- Blade of a smoothing hand plane: it cuts a strip at least 45 mm wide and is resharpened many times.
- Lies bevel down on a 45° bed; the mouth in the sole is 53.4 mm wide.
- Distances from the cutting edge, along the centre line, before the blade is fed down by up to 6.5 mm:
  - 60 mm: clamp screw, fixed to the bed; the blade is lifted on and off over its 10.6 mm head.
  - 82.5 mm: screw of the cover plate, 7.94 mm, moving with the blade. Its 16 mm head is under the blade and should pass through it, so that the plate comes off with the screw still in it.
  - 101 mm: feed lever, 4.6 mm thick.
  - 111 mm: levelling disc, 10.8 mm across, moving 3.4 mm each way to swing the blade.
- Cutting force up to 150 N.
- Make 20,000 a year.

Tool steel O1 at 60 HRC takes a fine edge and can be honed on ordinary stones. The blank is pierced and cut soft, hardened, then ground on both faces and bevelled.

The bevel is 25°, which leaves 20° of clearance on the 45° bed. At 2 mm thickness its face is only 4.7 mm long, quick to hone. The width of 50.8 mm leaves 1.3 mm each side in the mouth.

One slot, 11.1 mm wide, serves everything on the centre line. It clears the 10.6 mm screw head and fits the 10.8 mm disc with 0.3 mm of play. It ends 157.5 mm from the edge, 34 mm beyond the disc at full feed, so the blade still fits after being ground back. A 17.5 mm hole at its lower end lets the 16 mm head through.

The top corners are cut back and rounded for the hand.

The part in CadQuery (millimetres):

```python
"""Iron."""

import math

import cadquery as cq

IRON_W = 50.8
IRON_T = 2
BEVEL = 25
SLOT_W = 11.1
SLOT_END = 157.5
IRON = [(0, IRON_W / 2), (148.5, IRON_W / 2, 6), (174.5, 16.5, 4), (178.5, 0, 55)]
KEYHOLE_X, KEYHOLE_D = 40, 17.5


def both_sides(half):
    return half + [(c[0], -c[1], *c[2:]) for c in reversed(half) if c[1]]


def plate(corners, thickness):
    """A plate with corners (x, y) or (x, y, radius)."""
    body = cq.Workplane("XY").polyline([c[:2] for c in corners]).close().extrude(thickness)
    for x, y, *radius in corners:
        if radius:
            corner = cq.selectors.NearestToPointSelector((x, y, thickness / 2))
            body = body.edges("|Z").edges(corner).fillet(*radius)
    return body


keyhole = (
    cq.Workplane("XY")
    .center(KEYHOLE_X, 0)
    .circle(KEYHOLE_D / 2)
    .extrude(IRON_T)
    .union(
        cq.Workplane("XY")
        .center((KEYHOLE_X + SLOT_END) / 2, 0)
        .slot2D(SLOT_END - KEYHOLE_X, SLOT_W)
        .extrude(IRON_T)
    )
)

bevel = (
    cq.Workplane("XZ")
    .polyline([(0, 0), (IRON_T / math.tan(math.radians(BEVEL)), 0), (0, IRON_T)])
    .close()
    .extrude(IRON_W, both=True)
)

result = plate(both_sides(IRON), IRON_T).cut(keyhole).cut(bevel)
```
